Visitors see and touch this side of the robot's left calf, and a long robe brushes over it. Cover the mechanism there; nothing rests on your part.

Datum: knee axis, x down, y back, z outward from the shank's middle plane. The inner cover's edge is at z = 0.
- The thigh's barrel, 99 mm across, turns about the knee axis up to z = 31.
- With the knee bent to its limit of 165°, the thigh lies along the calf's back, and comes to about y = 46 near x = 120. The hip casting above the thigh has a stop boss at its back, 14 mm wide, which would then come to about y = 38 near x = 161.
- The shank frame's ribs reach z = 50 from x = -8 to 70, and a cable there about 52.
- A crank turns about (159, -15.5). With its rod end it sweeps a radius of 43 mm, mostly toward the back, and its screw head reaches z = 42.
- The rod, 6 mm thick, runs on down to the heel. It stands furthest out with the foot 50° toes up and rolled 15°, outer edge down: its outside is then at about z = 32.4 where x = 247.
- Mounting points: M3 threads at (-24, 13), on a face at z = 39.5, and at (236, -9), on a face at z = 21.

It has to come off for service with the leg assembled. 5,000 a year.

A shell with no load, curved both ways and made 5,000 times a year, suits injection moulding. I use PC-ABS, which takes knocks, with a 2 mm wall.

The mechanism sets the depth. Over ribs and cable the outside stands at z = 58, so the inside clears the cable by about 4 mm. Along the crank's swing it comes in from about 50 to 45, which leaves about 1 mm over the screw head at the lowest point. The lower end, at x = 247, stays open for the rod. Its outside stands at about z = 36, which leaves the rod over 1.5 mm when the ankle is at both its limits. At 34 mm the rod would strike the rim by about 0.1 mm.

The folded thigh limits the back. Near x = 120 it reaches about y = 43.6, over 2 mm from the thigh. A back 2 mm fuller would leave only 0.3 mm, and mouldings and castings scatter by more than that. The inner calf cover must come in by the same 2 mm from x = 92 to 160, so that the edges meet; I have asked its designer for that. That clears the thigh, but not the hip casting: its boss still strikes the covers near x = 160 from about 163° on, and at 165° would stand over 4 mm inside them. The full bend needs that casting redrawn too. Until then the controller must stop the knee at 160°, where the boss clears the covers by about 9 mm.

At the knee the barrel is wider than the cover, and would turn through its rim. I cut the rim away there to a radius of 51.5 mm up to z = 32.5, which leaves 2 mm round the barrel while the shell's top still hides the joint. The notch's edges lean 3°, and the mould parts along them.

Two screws from outside hold it, one at each end. Their heads sit in recesses with 2 mm of plastic beneath, out of the robe's way.

The part in build123d (millimetres):

```python
"""Left outer calf cover."""

import math
from bisect import bisect
from collections import namedtuple
from functools import cache
from itertools import accumulate
from types import SimpleNamespace as Sizes
from build123d import *

DRAFT = 1.5
LEAN = math.tan(math.radians(DRAFT))
STEP_DRAFT = 3  # of a notch's edges, along which cavity and core shut on each other
STEP_LEAN = math.tan(math.radians(STEP_DRAFT))
NOTCH_REACH = 70  # how far a notch is drawn out past its wall
STOCK = 0.3  # machining stock on die castings
PITCH = {2: 0.4, 2.5: 0.45, 3: 0.5, 4: 0.7, 5: 0.8, 6: 1.0}
CLEAR = {2: 2.4, 2.5: 2.9, 3: 3.4, 4: 4.5, 5: 5.5, 6: 6.6}
JOINT_GAP = 1
GEAR_LENGTH, PARTITION, STATOR_LENGTH, BALL_WIDTH, CIRCLIP_LAND = 14, 2, 20, 5, 2.2
KNEE_STRETCH = 12  # by how much the motor of the knees and hip rolls is longer
DRAW_GAP = 0.15  # left open at the clamp ring and at the carrier's cheek, so that their screws squeeze the output bearing
LID_HEIGHT = 6
DRIVER_THICK = 1.2
MAGNET_GAP = 1.3  # from both encoder magnets to the board: 0.4 over the chips


def drive_sizes(stretch=0, **given):
    """A drive's sizes, with the levels that follow from stacking its parts. stretch: by how much its motor is longer than usual."""
    s = Sizes(stretch=stretch, stator_length=STATOR_LENGTH + stretch, **given)
    s.z_seat = -JOINT_GAP - s.plate
    s.z_roller = s.z_seat - 1.5
    s.z_clamp = s.z_roller - 1
    s.z_front = s.z_clamp - DRAW_GAP
    s.z_shoulder = s.z_roller - s.roller_width
    s.z_cheek = s.z_shoulder + s.cheek_spigot
    s.z_flange = s.z_cheek + DRAW_GAP
    s.z_gear = s.z_shoulder - 0.5
    s.z_partition = s.z_gear - GEAR_LENGTH
    s.z_stator = s.z_partition - PARTITION - 0.5
    s.z_circlip = s.z_partition - CIRCLIP_LAND
    s.z_collar = s.z_circlip - 2 * BALL_WIDTH
    s.z_hub = s.z_collar - 2.3
    s.z_tail = s.z_hub - 5
    s.z_stator_key = s.z_stator - stretch
    s.z_rear = s.z_stator - s.stator_length - 2.5
    s.z_magnet = s.z_rear + MAGNET_GAP
    s.z_parts = s.z_rear - DRIVER_THICK
    s.z_lid = s.z_rear - LID_HEIGHT
    s.rim_circle = (s.d + s.stator_d) / 2
    s.board_d = s.stator_d - 1
    return s


LARGE_SIZES = dict(name="Large", d=84, plate=4, hub=5.5, stator_d=75, rotor_d=58, slots=36, gear_d=62, sun_bore=12.5, planet_pin=8,
                   roller_bore=50, roller_d=66, roller_width=8, ball_bore=15, ball_d=24, circlip=(25.2, 1.2), shaft_bore=10.6, tube_d=10,
                   flange_d=56, pilot_d=30, spigot_d=62, out_circle=40, out_screw=5, out_length=14, pin_d=5,
                   mount_circle=75, mount_screw=4, mount_length=14, mount_count=6, cheek_d=55, cheek_spigot=3, cheek_screw=4, cheek_length=10,
                   code_ring=(41, 54), code_poles=64, magnet_d=18, board_circle=66, socket_width=20, socket_height=4.2,
                   bridge_y=22, bridge_pitch=13, switch=7, shunt_at=(0.5, 16.2), phase_y=29.5, phase_hole=2, code_circle=48.6, code_angle=270, inlet="VBUS",
                   dowel=(5, 12), solder_window=7, cans=4, cans_at=(0, 19), ceramics=20, thermistor_angle=16)
LARGE, KNEE = drive_sizes(**LARGE_SIZES), drive_sizes(KNEE_STRETCH, **LARGE_SIZES)
MEDIUM = drive_sizes(name="Medium", d=58, plate=3.5, hub=4, stator_d=50, rotor_d=38, slots=24, gear_d=43, sun_bore=10.5, planet_pin=5,
                     roller_bore=35, roller_d=46, roller_width=5, ball_bore=12, ball_d=21, circlip=(22, 1), shaft_bore=8.8, tube_d=8,
                     flange_d=38, pilot_d=21, spigot_d=42, out_circle=28, out_screw=3, out_length=10, pin_d=3,
                     mount_circle=52, mount_screw=3, mount_length=12, mount_count=4, cheek_d=39, cheek_spigot=2, cheek_screw=3, cheek_length=8,
                     code_ring=(20, 34), code_poles=32, magnet_d=13, board_circle=41, socket_width=14, socket_height=3,
                     bridge_y=14.5, bridge_pitch=9, switch=4, shunt_at=(0.5, 11.2), phase_y=19, phase_hole=1.2, code_circle=27, code_angle=270, inlet="FEED",
                     dowel=(3, 12), solder_window=5, cans=1, cans_at=(-1, 11.3), ceramics=8, thermistor_angle=48)
LARGE.ratings = {"rated": 23, "peak": 88, "speed": 1830}
KNEE.ratings = {"rated": 36, "peak": 120, "speed": 1150}
MEDIUM.ratings = {"rated": 9, "peak": 25, "speed": 2120}
FLANGE_DRAFT = 0.6
STOUT = 2  # more on hubs that carry their link as a cantilever
KNEE_FACE = 32
LARGE.barrel, LARGE.z_cap, LARGE.wall, LARGE.skin = 50, -70, 4, 3  # the cap leaves 1.5 over the latch of a mated Micro-Fit, which stands 10.3 high
KNEE.barrel, KNEE.z_cap, KNEE.skin = LARGE.barrel, LARGE.z_cap - KNEE_STRETCH, LARGE.skin
MEDIUM.barrel, MEDIUM.z_cap, MEDIUM.wall, MEDIUM.skin = 34, -63, 3, 2
SHIN_HALF = 21
SHANK_STEP = 123
KNEE_CLEAR = 51.5
KNEE_TOP = KNEE_FACE + LARGE.hub + STOUT
CALF_SCREWS = {1: [(-24, 13), (236, -9)], -1: [(124, -24), (236, -9)]}
CALF_ROWS = [(-38, -38, 38, -49, 58, (5, 4), 0), (10, -42, 38, -49, 58, (5, 4), 0), (55, -50, 40, -49, 58, (5, 4.5), 0), (92, -53, 44, -49, 54, (5, 4.5), 0),
             (160, -57.5, 43, -46, 48, 4, 0), (190, -54, 44, -42, 45, 4, 0), (222, -43.5, 45, -38, 38, 3.8, 0), (248, -33, 47, -34, 36, 3.8, 0)]
CALF_NOSE = (38, "z")
CALF_SCOOP = [(-60, -60, 5), (22, -60, 5), (KNEE_CLEAR - 5, -22, 5), (KNEE_CLEAR - 5, 22, 5), (22, 60, 5), (-60, 60, 5)]
LARGE.outlet_length = KNEE.outlet_length = MEDIUM.outlet_length = 14
LARGE.fuse, MEDIUM.fuse = 15, 10  # amps of the fuse ahead of such a drive
KNEE.fuse = LARGE.fuse


def section_of(points, plane=Plane.XZ):
    """A closed polygon as a sketch; on Plane.XZ its points are (radius, z)."""
    with BuildSketch(plane) as sketch:
        with BuildLine():
            Polyline(*points, close=True)
        make_face()
    return sketch.sketch


def turned(points):
    with BuildPart() as part:
        revolve(section_of(points), Axis.Z)
    return part.part


@cache
def drill_shape(d, depth, tap, sink):
    r = (d - PITCH[d]) / 2 if tap else d / 2
    mouth = [(sink / 2, 0), (d / 2, (sink - d) / 2)] if sink else [(d / 2, 0)]
    thread = [(d / 2, tap), (r, tap)] if tap else []
    return turned([(0, 0), *mouth, *thread, (r, depth), (0, depth + r / math.tan(math.radians(59)))])


def drill(holes):
    """Cuts the holes out of the part being built."""
    add([Plane(h.at, z_dir=h.along) * drill_shape(h.d, h.depth, h.tap, h.sink) for h in holes], mode=Mode.SUBTRACT, clean=False)


def loft_section(x, y0, y1, z0, z1, n, mid, slope, side):
    """The outline across X at x: y0 to y1 wide at height mid, z0 to z1 high. n: 2 an ellipse, 3 full, 6 nearly square; (above, below) if they differ. Both halves lean in from mid by slope, the draft."""
    y, half, edges = (y0 + y1) / 2, (y1 - y0) / 2, []
    for high, power in zip((z1 - mid, z0 - mid), n if isinstance(n, tuple) else (n, n)):
        if abs(high) < 1e-6:
            edges.append(Edge.make_line((x, y1, mid), (x, y0, mid)))
            continue
        lean = min(slope * abs(high), 0.6 * half)
        turns = [k * math.pi / 400 for k in range(401)]
        rise = [abs(math.sin(t)) ** (2 / power) if 0 < k < 400 else 0 for k, t in enumerate(turns)]
        fine = [Vector(x, y + (half - lean * r) * math.copysign(abs(math.cos(t)) ** (2 / power), math.cos(t)), mid + high * r) for t, r in zip(turns, rise)]
        run = [0, *accumulate((b - a).length for a, b in zip(fine, fine[1:]))]
        spots = [(bisect(run, s := run[-1] * k / 12) - 1, s) for k in range(1, 12)]
        points = [fine[0], *(fine[i] + (fine[i + 1] - fine[i]) * ((s - run[i]) / (run[i + 1] - run[i])) for i, s in spots), fine[-1]]
        ways = [Vector(0, -lean, way * high).normalized() * (run[-1] / 12) for way in (1, -1)]
        edges.append(Edge.make_spline(points, ways, parameters=list(range(13)), scale=False))
    return Wire([edges[side < 0], Edge.make_line((x, y0, mid), (x, y1, mid))] if side else edges)


def rounded(s, depth, how):
    """Rows that close the end s over depth: a "dome", a barrel about "y" or "z" (which narrows at its tip, for draft), or "flat" with an edge of that radius."""
    x, y0, y1, z0, z1, n, mid = s
    y, out = (y0 + y1) / 2, []
    for f in (0.12, 0.2, 0.3, 0.4, 0.5, 0.6, 0.7, 0.8, 0.87, 0.93, 0.97, 0.99, 1):
        fy, fz = {"dome": (f, f), "y": (1, f), "z": (f, 1 - (1 - f) ** 4 * 1.3), "flat": (1, 1)}[how]
        edge = abs(depth) * (1 - f) * (how == "flat")
        out.append((x + depth * (1 - math.sqrt(1 - f * f)), y + (y0 - y) * fy + edge, y + (y1 - y) * fy - edge, mid + (z0 - mid) * fz + edge, mid + (z1 - mid) * fz - edge, n, mid))
    return out


def even(rows, count=0):
    """Rows at even steps, on curves that pass through the given ones and never overshoot them: a loft through uneven sections bulges."""
    flat = [(*r[:5], *(r[5] if isinstance(r[5], tuple) else (r[5], r[5])), r[6]) for r in rows]
    steps = [math.hypot(b[0] - a[0], max(abs(v - u) for u, v in zip(a[1:5], b[1:5]))) for a, b in zip(flat, flat[1:])]
    rates = [[(v - u) / h for u, v in zip(a, b)] for a, b, h in zip(flat, flat[1:], steps)]
    slopes = [rates[0], *([2 * p * q / (p + q) if p * q > 0 else 0 for p, q in zip(a, b)] for a, b in zip(rates, rates[1:])), rates[-1]]
    out, count = [], count or min(max(round(sum(steps) / 15), 20), 40)
    for i in range(count):
        s, k = i * sum(steps) / (count - 1), 0
        while k < len(steps) - 1 and s > steps[k]:
            s, k = s - steps[k], k + 1
        t, h = s / steps[k], steps[k]
        r = [(1 + 2 * t) * (1 - t) ** 2 * a + t * (1 - t) ** 2 * h * p + t * t * (3 - 2 * t) * b + t * t * (t - 1) * h * q for a, b, p, q in zip(flat[k], flat[k + 1], slopes[k], slopes[k + 1])]
        out.append((*r[:5], (r[5], r[6]), r[7]))
    return out


def laid(rows, wall, start, end, past):
    rows = [(*r[:5], r[5] if len(r) > 5 else 2.5, r[6] if len(r) > 6 else (r[3] + r[4]) / 2) for r in rows]
    if wall:
        slope = lambda k, i: (rows[min(k + 1, len(rows) - 1)][i] - rows[max(k - 1, 0)][i]) / (rows[min(k + 1, len(rows) - 1)][0] - rows[max(k - 1, 0)][0])
        rows = [(r[0], *(r[i] + wall * math.hypot(1, slope(k, i)) * (1 if i % 2 else -1) for i in range(1, 5)), *r[5:]) for k, r in enumerate(rows)]
    for way, how in ((1, start), (-1, end)):
        first, rest = (rows[0], rows[1:]) if way > 0 else (rows[-1], rows[-2::-1])
        first = (first[0] + way * (wall if how else -past * bool(wall)), *first[1:])
        rows = ((rounded(first, way * max(how[0] - wall, 1), how[1]) if how else [first]) + rest)[::way]
    return even(rows)


def body(rows, wall=0.0, start=None, end=None, side=0, past=1.0, draft=1.5, at=Plane.XY):
    """A smooth solid along X through rows (x, y0, y1, z0, z1, n, mid); n and mid may be left off; mid = z0 (a flat bottom) is for solid bodies with square or dome ends only.
    start, end: (depth, "dome", "y", "z" or "flat") closes that end inside the first or last x, round or with an edge radius, and the next row lies further in than depth; None cuts it square and leaves it open.
    With wall: the room inside, which runs past an open end. side: 1 or -1 gives only what lies above or below mid; a room then reaches 1 past it, so that a half shell is the one less the other. at: where X, Y and Z lie."""
    rows = [(*r[:6], r[6] - side * bool(wall)) for r in laid(rows, wall, start, end, past)]
    near = [(rows[max(k - 1, 0)], rows[min(k + 1, len(rows) - 1)]) for k in range(len(rows))]
    steep = [min(math.hypot(1, max(abs(b[1] - a[1]), abs(b[2] - a[2])) / (b[0] - a[0])), 4) for a, b in near]
    return Solid.make_loft([at * loft_section(*r, math.tan(math.radians(draft)) * s, side) for r, s in zip(rows, steep)])


def belt(discs, inset=0.0):
    """The outline of a belt round discs, as a sketch."""
    centres, radii = [Vector(x, y) for x, y, _ in discs], [r - inset for _, _, r in discs]
    normals = []
    for k in range(len(discs)):
        span = centres[k] - centres[k - 1]
        normals.append(math.atan2(span.Y, span.X) - math.acos((radii[k - 1] - radii[k]) / span.length))
    spot = lambda k, angle: centres[k] + Vector(math.cos(angle), math.sin(angle)) * radii[k]
    with BuildSketch() as sketch:
        with BuildLine():
            for k, (enter, leave) in enumerate(zip(normals, normals[1:] + normals[:1])):
                sweep_angle = (leave - enter) % math.copysign(math.tau, radii[k])
                Line(spot(k - 1, enter), spot(k, enter))
                ThreePointArc(spot(k, enter), spot(k, enter + sweep_angle / 2), spot(k, leave))
        make_face()
    return sketch.sketch


def puck(discs, z0, z1, edge=0.0, inset=0.0, draft=DRAFT):
    """An outline drawn from z0 to z1 with draft; its far edge is rounded."""
    with BuildPart() as part:
        extrude(belt(discs, inset), amount=abs(z1 - z0), taper=draft)
        if edge:
            fillet(part.faces().sort_by(Axis.Z)[-1].edges(), edge)
    return Pos(0, 0, z0) * (part.part if z1 > z0 else part.part.mirror(Plane.XY))


def peg(x, y, d, z0, z1, lean=LEAN):
    """A round boss or core pin: d across at its tip z0, widening with draft to z1."""
    return Solid.make_cone(d / 2, d / 2 + lean * abs(z1 - z0), abs(z1 - z0), Plane((x, y, z0), z_dir=(0, 0, z1 - z0)))


def lug(spot, d, z0, z1):
    """A peg at the spot (x, y); with an angle as third value it is drawn out that way, into the wall."""
    x, y, *angle = spot
    if not angle:
        return peg(x, y, d, z0, z1)
    return Pos(x, y) * Rot(0, 0, *angle) * puck([(0, 0, d / 2), (20, 0, d / 2)], z1, z0, inset=-LEAN * abs(z1 - z0))


def well(spot, screw, floor, bottom, top):
    """The recess for a screw's head, with the hole for its shank."""
    return lug(spot, 2 * screw + 0.5, floor, top) + peg(*spot[:2], CLEAR[screw], bottom, floor, 0.7 * LEAN)


def past_face(place, level, toward, reach):
    """All that lies past a flange's cast face: the face has stock, and draft both ways from the parting (the place's XZ plane)."""
    slope = math.tan(math.radians(FLANGE_DRAFT))
    ridge = level + toward * (STOCK + slope * reach)
    points = [(0, ridge), (150, ridge - toward * slope * 150), (150, level + toward * 400), (-150, level + toward * 400), (-150, ridge - toward * slope * 150)]
    with BuildPart() as part:
        extrude(section_of(points, Plane.YZ), amount=200, both=True)
    return place * part.part


Form = namedtuple("Form", "outer room parting side steps", defaults=((),))
FACING = 3  # room that the cutters clear over a seat


def cast(form):
    """Puts the moulding into the part being built."""
    add(form.outer, clean=False)
    if form.room:
        add(form.room, mode=Mode.SUBTRACT, clean=False)


def mill(seats):
    for seat in seats:
        r, back = seat.bore / 2, -seat.thick
        behind = [(r, back), (seat.back_d / 2, back), (seat.back_d / 2, back - FACING), (0, back - FACING)] if seat.back_d else [(r, back - 1.6), (0, back - 1.6)]
        bore = [(r + 0.3, 0), (r, -0.3), *behind] if seat.bore else [(0, 0)]
        cutter = turned([(0, FACING), (seat.face_d / 2, FACING), (seat.face_d / 2, 0), *bore])
        add(seat.place * Rot(0, 0, 70) * cutter, mode=Mode.SUBTRACT, clean=False)


Casting = namedtuple("Casting", "form seats holes", defaults=((), ()))


def finished(casting):
    with BuildPart() as part:
        cast(casting.form)
        mill(casting.seats)
        if casting.holes:
            drill(casting.holes)
    return part.part


def left_open(place, outer, room):
    end = past_face(place, -STOCK, 1, 0)
    return outer - end, room - end


def calf_screw_level(x, side):
    return side * (KNEE_TOP if side > 0 and x < SHANK_STEP else SHIN_HALF)


def calf_cover(side):
    outer, room = body(CALF_ROWS, start=CALF_NOSE, side=side), body(CALF_ROWS, 2, start=CALF_NOSE, side=side)
    hem = Plane((CALF_ROWS[-1][0] - 1, 0, 0), x_dir=(0, 1, 0), z_dir=(1, 0, 0)).location
    outer, room = left_open(hem, outer, room)
    if side > 0:
        knee = peg(0, 0, 2 * KNEE_CLEAR, KNEE_FACE + 0.5, -2, STEP_LEAN)
        mouth = room.faces().sort_by(Axis.X)[-2:].sort_by(SortBy.AREA)[-1]
        room, steps = (room + knee) & outer, [knee, Solid.extrude(mouth, Vector(0.5, 0, -1) * NOTCH_REACH)]
    else:
        scoop = puck(CALF_SCOOP, -60, 2, inset=-62 * LEAN)
        outer, room, steps = outer - scoop, room - scoop, []
    for x, y in CALF_SCREWS[side]:
        level = calf_screw_level(x, side)
        outer, room = outer - well((x, y), 3, level + 2 * side, level, 60 * side), room - peg(x, y, 9.5, level, 60 * side)
    return Casting(Form(outer, room, 0, side, steps))


@cache
def make_left_outer_calf_cover():
    return finished(calf_cover(1))


result = make_left_outer_calf_cover()
```
